A small pinion drives the last axis of a robot's wrist. This part carries the pinion's two bearings in the aluminium housing. Depths run from the housing's front face.

- Housing bore: 30 mm to 24 mm deep, then 27 mm, opening into a round gear room that crosses behind it. The bore's wall ends 25 mm deep on the side toward the wheel's axis, and 28 mm deep at right angles to that. The bore's axis is 54.0 mm from the wheel's.
- An M5 set screw points into the bore at 14 mm.
- Bearings: 10 x 22 x 6 mm, at 4 to 10 and 16 to 22 mm. A wave spring, 1.6 mm high when loaded to 60 N, pushes the rear one forward.
- Pinion: module 1, tip 19 mm, in front of the face. It comes with its shaft from the rear.
- Tooth force: 940 N at peak, 7 mm in front.
- Tolerances shift the axis distance by up to 0.1 mm. Play must still be set to 0.04 mm, from the gear room.
- 400 a year.

The play has to be set after fitting, so the bearing bore lies 0.3 mm off the sleeve's own axis. Turning the sleeve shifts the pinion up to 0.3 mm toward or away from the wheel, three times the tolerance. The M5 screw then locks it. A 3 mm cross hole at the rear takes a pin to turn it by.

Outside it is 29.98 mm, a close fit in the 30 mm bore, and steps to 26.5 mm so that it seats on the housing's shoulder.

Inside, 22 mm runs from the rear to a shoulder 4 mm behind the face. The spring holds the bearings against that, and a circlip in a 23 mm groove backs the spring. In front, 19.5 mm is left, just enough for the 19 mm pinion to pass.

The front bearing sees 940 × 26 / 12 = 2.0 kN and the set screw's point bears on the wall, so the sleeve is C45 and not aluminium. It is turned, then bored off centre on the mill.

CAD program (FreeCAD, mm):

```python
"""Pinion sleeve. z runs forward along the axis of its outside, with the housing's front face at z = 55, so a depth in the brief is 55 - z."""

import FreeCAD as App
import Part
from FreeCAD import Vector

SLIP = 0.02  # play of a pilot in its H7 seat, taken off the shaft
BEARING_6900 = (10, 22, 6)
ECCENTRIC = 0.3
SLEEVE_D = 30
SLEEVE_BACK_X = 24
SLEEVE_SHOULDER_X = 31
GEAR_FLOOR_X = 55
PINION_BEARING_XS = (33, 45)
CIRCLIP = (22, 23, 1, 1.1)
SPRING_ROOM = 1.6
CIRCLIP_X, PINION_SHOULDER_X = PINION_BEARING_XS[0] - SPRING_ROOM - CIRCLIP[2], PINION_BEARING_XS[1] + BEARING_6900[2]
EDGE = 0.3
LEAD = 0.5


def seat(d, z, depth):
    """A round seat on the eccentric axis, from z forward."""
    return Part.makeCylinder(d / 2, depth, Vector(0, -ECCENTRIC, z))


# The outside, with its square outer corners chamfered
neck = Part.makeCylinder((SLEEVE_D - 3.5) / 2, SLEEVE_SHOULDER_X - SLEEVE_BACK_X, Vector(0, 0, SLEEVE_BACK_X))
pilot = Part.makeCylinder((SLEEVE_D - SLIP) / 2, GEAR_FLOOR_X - SLEEVE_SHOULDER_X, Vector(0, 0, SLEEVE_SHOULDER_X))
sleeve = neck.fuse(pilot).removeSplitter()
corners = [e for e in sleeve.Edges if isinstance(e.Curve, Part.Circle)
           and (e.Curve.Radius > SLEEVE_D / 2 - 1 or e.CenterOfMass.z < SLEEVE_BACK_X + 0.1)]
sleeve = sleeve.makeChamfer(EDGE, corners)

# The seats
passage = seat(19.5, SLEEVE_BACK_X, GEAR_FLOOR_X - SLEEVE_BACK_X + 0.5)
bearings = seat(BEARING_6900[1], SLEEVE_BACK_X, PINION_SHOULDER_X - SLEEVE_BACK_X)
lead_in = Part.makeCone(BEARING_6900[1] / 2 + LEAD, BEARING_6900[1] / 2, LEAD, Vector(0, -ECCENTRIC, SLEEVE_BACK_X))
circlip_groove = seat(CIRCLIP[1], CIRCLIP_X, CIRCLIP[3])
for tool in (passage, bearings, lead_in, circlip_groove):
    sleeve = sleeve.cut(tool)

tommy_hole = Part.makeCylinder(3 / 2, 5, Vector(SLEEVE_D / 2 - 1.5, 0, 26.8), Vector(-1, 0, 0))  # by which it is turned from the gear room
result = sleeve.cut(tommy_hole).removeSplitter()
Part.show(result)
```
